The battery of a toy quadcopter is changed after every flight, without tools. This drawer carries it and closes the tail. Sizes are in mm: x from the centreline, y rearward from the bay's front stops, z up from the rails.

- Pack: 9.5 g, 20 wide and 7.5 high, normally 34 long. The last 2 of its length is a head 18 wide, from which two 1.1 leads leave rearward. A foam block, 2 thick when squeezed, sits in front of the pack.
- Bay: 23.5 wide at the rails, roof at z 9.2. The tail's outer face is at y 38.4.
- Two fixed jambs at the tail, their inner sides at x ±11.8, have forward faces at y 35.8 for a catch.
- A video board lies 0.8 below the rails, and the pack must not touch it.
- The drawer must stay shut in a 0.3 m drop.

100,000 a year.

Springy latches and a thin floor in one cheap piece point to injection moulded ABS.

The floor is 1 thick and keeps the cell off the video board. The pocket is 21 wide and 36 long, for the pack and its foam. The rear wall has a notch 4.2 wide for the leads.

The two sides end in latch arms, 1.1 thick and free over their last 13.5. Each carries a barb that catches about 0.4 behind its jamb, and a grip that stands out behind the tail. Squeezing a grip by 1 strains the arm by about 1.5 x 1.1 x 1 / 12.4² = 1%.

A slot 1.1 wide gives each arm room to move. The arm is also hollowed by 0.25 behind its barb, which leaves 0.75 to the cell's corner, so the squeeze frees the drawer before it presses on the pouch.

The mould's core forms the pocket, the notch and the slots.

CAD program (CadQuery, mm):

```python
"""Battery tray, placed as in the craft: the bay's front stops are at y -15.4 and the tops of its rails at z 7.1."""

import math
import cadquery as cq

WALL = 1
RIB = 1.2  # front and rear walls
DRAFT = 1
PLAY = 0.1
CELL_WIDTH, CELL_LENGTH, CELL_THICK, CELL_Y = 20, 32, 7.5, -12
HEAD_LENGTH = 2
CELL_PLAY, CELL_SWELL, TRAY_WALL = 0.5, 0.7, 1.1
CUSHION_THICK = 3
CUSHION_SQUEEZE = 1
PACK_END_Y = CELL_Y + CELL_LENGTH + HEAD_LENGTH
TRAY_X, TRAY_Y, TRAY_Z, TRAY_SIDE, TRAY_PLAY = CELL_WIDTH / 2 + CELL_PLAY + TRAY_WALL, CELL_Y - CUSHION_THICK + CUSHION_SQUEEZE - RIB, 7.1, 5.5, 0.15
CELL_Z = TRAY_Z + WALL
BAY_Z = CELL_Z + CELL_THICK + CELL_SWELL
CATCH_ROOT_Y, CATCH_Y, CATCH_END_Y, CATCH_Z, CATCH_SLOT = 13, 20.3, 26.5, 10.1, 1.1
CATCH_RELIEF, RELIEF_LEAD, RELIEF_RUN_OUT = 0.25, 4, 0.6  # a latch arm is hollowed behind its barb, so that it clears the cell's corner when squeezed
CATCH_BARB, CATCH_LEAD, GRIP_LENGTH, GRIP_RISE = 0.6, 2.4, 2.8, 0.8
NOTCH_WIDTH, NOTCH_Z = 4.2, 9.8


def whole(half):
    """The corners of a symmetric outline, from those of one half."""
    return [*half, *[(-x, y) for x, y in reversed(half)]]


def drafted(points, z, height, draft):
    """A block with sharp corners that narrows away from its outline at z, or widens if the draft is negative."""
    outline = cq.Wire.makePolygon([cq.Vector(x, y, z) for x, y in points], close=True)
    inset = abs(height) * math.tan(math.radians(draft))
    end = outline.offset2D(-inset, "intersection")[0].moved(cq.Location((0, 0, height)))
    return cq.Workplane(obj=cq.Solid.makeLoft([outline, end]))


def rib(x, y, length, thick, z0, z1):
    """A drafted rib along x that is length by thick at z1 and wider at z0."""
    grow = 2 * abs(z1 - z0) * math.tan(math.radians(DRAFT * 0.6))
    return (
        cq.Workplane("XY", origin=(x, y, z0))
        .rect(length + grow, thick + grow)
        .workplane(offset=z1 - z0)
        .rect(length, thick)
        .loft(ruled=True)
    )


def both(shape):
    return shape.union(shape.mirror("YZ", (0, 0, 0)))


def tray_room():
    """The pocket for the cell, the slots that free the two latch arms, and the room between their grips."""
    inner, rise, draft = TRAY_X - TRAY_WALL, BAY_Z + 1 - TRAY_Z, DRAFT * 0.6
    end, corner_y = inner - CATCH_SLOT, CELL_Y + CELL_LENGTH
    relief = [(inner, corner_y - RELIEF_LEAD), (inner + CATCH_RELIEF, corner_y), (inner + CATCH_RELIEF, CATCH_Y), (inner, CATCH_Y + RELIEF_RUN_OUT)]
    pocket = whole([(inner, TRAY_Y + RIB), (inner, PACK_END_Y)])
    slots = whole([(end, PACK_END_Y + RIB), (end, CATCH_ROOT_Y), (inner, CATCH_ROOT_Y), *relief, (inner, CATCH_END_Y + 1)])
    return drafted(pocket, CELL_Z, rise, -draft).union(drafted(slots, TRAY_Z, rise, -draft))


def lead_notch():
    """The way for the cell's lead through the tray's rear end."""
    return rib(0, PACK_END_Y, NOTCH_WIDTH, 4 * RIB, BAY_Z + 1, NOTCH_Z)


def make_battery_tray():
    """A drawer that floors the cell over the video board and shuts the tail. Its sides end in latch arms, which are squeezed to draw it."""
    side_z, top, draft = TRAY_Z + TRAY_SIDE, BAY_Z - TRAY_PLAY, DRAFT * 0.6
    outline = whole([(TRAY_X - 0.7, TRAY_Y), (TRAY_X, TRAY_Y + 0.7), (TRAY_X, CATCH_END_Y)])
    tray = (
        cq.Workplane("XY", origin=(0, 0, CATCH_Z))
        .polyline(outline)
        .close()
        .extrude(top - CATCH_Z, taper=draft)
        .union(drafted(outline, CATCH_Z, TRAY_Z - CATCH_Z, draft))
        .cut(tray_room())
    )
    # the sides are lower than the ends, and the rear end has a notch for the lead
    tray = tray.cut(both(rib(TRAY_X, 0, 2 * (TRAY_WALL + CATCH_SLOT + 0.4), 2 * CELL_LENGTH, top + 1, side_z)))
    tray = tray.cut(lead_notch())
    # barbs and grips
    root, barb, grip, end = TRAY_X - 0.2, TRAY_X + CATCH_BARB, TRAY_X + GRIP_RISE, CATCH_END_Y - PLAY
    catches = (
        cq.Workplane("XY", origin=(0, 0, CATCH_Z))
        .polyline([(root, CATCH_Y - CATCH_LEAD - 0.6), (barb, CATCH_Y - 0.4), (barb, CATCH_Y), (root, CATCH_Y)])
        .close()
        .polyline([(root, end - GRIP_LENGTH), (grip, end - 1), (grip, end - 0.4), (grip - 0.4, end), (root, end)])
        .close()
        .extrude(side_z - CATCH_Z, taper=draft)
    )
    return tray.union(both(catches))


result = make_battery_tray()
```
